We have to connect an air tube to a small motor's supply hole, and this is the connector. The tube is polyurethane, 8 mm outside and 5.5 inside, and carries up to 10 bar. The hole is 6.1 mm, straight through a steel flange. Another hose's seat begins 21 mm in from the flange's rear face, so keep short of that. Behind the face there are 21 mm of room before the passage narrows.

A one-ear clamp, 5 mm wide, closes round the tube between 2 and 7 mm behind the face. The motor wants as little throttling as possible. Moist air, and the tube is tugged when the head is taken apart. 120 a year.

Flow sets the bore, and the flange's hole sets the outside. A 6 mm shank with a 4.5 mm bore leaves a 0.75 mm wall, thin but sound in 304, which also stands the moist air. The shank is 10 mm long, enough to bond, and ends well before the other hose.

Behind the face a barb of 11 mm takes the tube. It rises from 5.3 mm, which enters the 5.5 mm bore by hand, to 6.8 mm. Between this crest and a collar of the same size lies a 7 mm long waist of 6 mm, and the ear clamp closes over it. Ten bar on the crest's area push with 36 N, and the clamped tube would have to climb the crest to come off. The collar also stops the nipple on the flange. It is plain turning: shank first, then barb and bore.

CAD program (OpenSCAD, mm):

```openscad
// Motor nipple.

$fn = 96;

POTTED = 10;
NIPPLE_D = 6;
NIPPLE_BORE = 4.5;
NIPPLE_BARB = 11;
CHAMFER = 0.3;

// Four corners of a turned groove, as [diameter, z].
function groove(d, root, start, width) =
    [[d, start], [root, start], [root, start + width], [d, start + width]];

MOTOR_NIPPLE_OUT = concat(
    [[5.3, -NIPPLE_BARB], [6.8, -8.5]],
    groove(6.8, NIPPLE_D, -8, 7),
    [
        [6.8, 0],
        [NIPPLE_D, 0],
        [NIPPLE_D, POTTED - CHAMFER],
        [NIPPLE_D - 2 * CHAMFER, POTTED]
    ]
);
MOTOR_NIPPLE_IN = [[NIPPLE_BORE, -NIPPLE_BARB], [NIPPLE_BORE, POTTED]];

// The section that is revolved about z: between an outside and a bore.
module half_section(outside, inside) {
    inner = [for (i = [len(inside) - 1 : -1 : 0]) inside[i]];
    polygon([for (p = concat(outside, inner)) [p[0] / 2, p[1]]]);
}

rotate_extrude()
    half_section(MOTOR_NIPPLE_OUT, MOTOR_NIPPLE_IN);
```
